- Passes the clamp force of a shaft nut from a resolver's rotor to the inner ring of a ball bearing. Datum: the bearing's rear face, z rearward.
- Shaft: Ø8.005 up to z = 3, then Ø5.99.
- Bearing inner ring: Ø8 to Ø12.5; the outer ring and shield must not be touched.
- Resolver rotor: front face at z = 4, bore 6, outside Ø20.
- A fixed circlip surrounds the place from z = 0 to 1, open to Ø14.6.
- Clamp force: allow 2 kN. Turns at 3,000 rpm.
- 10,000 a year.

This is a plain sleeve, 4 mm long, turned and parted from free-cutting steel bar. Its length sets where the resolver sits. It reaches 1 mm past the end of the Ø8 seat, so the nut's force can't end on the shaft's step.

The Ø8.1 bore slides on with about 0.1 mm of play. At Ø11 outside, it stays 0.75 mm inside the inner ring's edge and 1.8 mm clear of the circlip. With 0.2 mm chamfers, each face keeps about 31 mm², so 2 kN presses with 64 MPa, which is light for steel. The back is faced parallel to the front, since a tilted face would bend the slender shaft end when the nut is tightened.

CAD program (CadQuery, mm):

```python
"""Bearing spacer. Lets the resolver's nut clamp the inner ring of the located bearing against the shaft's neck."""

import cadquery as cq

flange_t = 5.5
shoulder_edge = 0.2
housing_length = 57
housing_at = flange_t
rear_at = housing_at + housing_length
rear_bearing, rear_bearing_at = (8, 22, 7), 68
clip_at = rear_bearing_at + rear_bearing[2]
spacer_d, spacer_bore = 11, 8.1
web_h = 14
web_t = 2
resolver_setback = 0.5
resolver_at = rear_at + web_h + web_t
spacer_length = resolver_at + resolver_setback - clip_at

spacer = (
    cq.Workplane("XY")
    .circle(spacer_d / 2)
    .circle(spacer_bore / 2)
    .extrude(spacer_length)
    .edges("%CIRCLE")
    .chamfer(shoulder_edge)
)

result = spacer
```
